- Joins a tray hook to its guide carriage and to the nut of its lead screw.
- Datum: middle of the carriage's top face; y is the travel, toward the motor.
- Carriage: 27 wide, M3 threads at x ±10, y ±7.5.
- Hook: flat, 3 thick, lies at z 30, with four holes in line with those threads.
- Nut: axis at x -48, z 9; flange 22 across, spigot 10.2, two M3 at 8 to either side.
- Motor's mount: with the hook fully home its face stands at y -14.5, from x -18 to -78. The slide stops against it.
- Thrust: 65 N at most, stroke 402, indoors.
- Needed: 300 a year.

The pull comes in 48 beside the guide, so the piece is a block with an arm. It is milled from 6061, which is light and needs no coating indoors.

The block is 28 wide, 33.5 long and 30 high; it fills the height between carriage and hook. Four M3 screws go through hook and block into the carriage, so one set of screws holds all three. At 28 wide the block passes the motor's mount with 4 to spare.

The arm lies in front of the mount and is 6 thick. Its rear face at y -14.5 is the one that stops the slide at home. The nut's thrust bends it over 34 mm: 65 x 34/(30 x 6²/6) = 12 MPa. Six millimetres also give the nut's M3 screws two diameters of thread. The spigot's hole is 10.5, which leaves the nut a little room to line up with its screw.

The spigot's bore alone would hold neither hook, carriage nor nut. So four holes of 3.4 go down through the block at x ±10, y ±7.5, in line with the carriage's threads, and two M3 threads go through the arm at x -40 and -56, z 9. The program draws these threads as their drilled holes of 2.5.

The part in FreeCAD (millimetres):

```python
"""Hook slide.

x and y are counted from the brief's datum, z from the machine's floor: the carriage's top face lies at z 863.
Only HOOK_Y, which is the datum's own place, and HOOK_MOTOR_Y are counted from the machine's middle.
"""

import FreeCAD as App
import Part
from FreeCAD import Vector

RAIL_12 = dict(wide=12, high=8, waist=10, screw=3, sink=3.5, top=13, gap=3, block=(35, 27), holes=(15, 20), thread=3, deep=4)
SCREW_12 = dict(d=12, lead=4, nut=(24, 40), flange=(40, 30, 10), circle=32, journal=10, lock=16, end=8, tail=8, axis=22)  # another screw's sizes; the hook's screw shares only the height of its axis
MOUNT_T = 8
PALLET_Z = 893.8
TABLE_Z = 850
HOOK_Y = -478.5
HOOK_SCREW_X = -48
HOOK_MOTOR_Y = -485
HOOK_ARM = (-20.5, HOOK_MOTOR_Y - MOUNT_T - HOOK_Y)
HOOK_NUT_HOLES = 16
BACK = Vector(0, 1, 0)


def block(x, y, z):
    """A box between pairs of ends, low end first."""
    return Part.makeBox(x[1] - x[0], y[1] - y[0], z[1] - z[0], Vector(x[0], y[0], z[0]))


slide = block((HOOK_SCREW_X - 13, 14), (HOOK_ARM[0], 13), (TABLE_Z + RAIL_12["top"], PALLET_Z - 0.8))
slide = slide.cut(block((HOOK_SCREW_X - 13, -14), (HOOK_ARM[1], 13), (TABLE_Z, PALLET_Z)))  # passes beside the motor's mount
bore = Part.makeCylinder(10.5 / 2, HOOK_ARM[1] - HOOK_ARM[0], Vector(HOOK_SCREW_X, HOOK_ARM[0], TABLE_Z + SCREW_12["axis"]), BACK)
slide = slide.cut(bore)

along, across = (pitch / 2 for pitch in RAIL_12["holes"])
for x, y in ((-across, -along), (across, -along), (-across, along), (across, along)):  # the M3 screws pass through to the carriage
    slide = slide.cut(Part.makeCylinder(3.4 / 2, PALLET_Z - 0.8 - TABLE_Z - RAIL_12["top"], Vector(x, y, TABLE_Z + RAIL_12["top"])))
for x in (HOOK_SCREW_X - HOOK_NUT_HOLES / 2, HOOK_SCREW_X + HOOK_NUT_HOLES / 2):  # drilled 2.5 and tapped M3 for the nut's screws
    slide = slide.cut(Part.makeCylinder(2.5 / 2, HOOK_ARM[1] - HOOK_ARM[0], Vector(x, HOOK_ARM[0], TABLE_Z + SCREW_12["axis"]), BACK))

result = slide.removeSplitter()
Part.show(result)
```
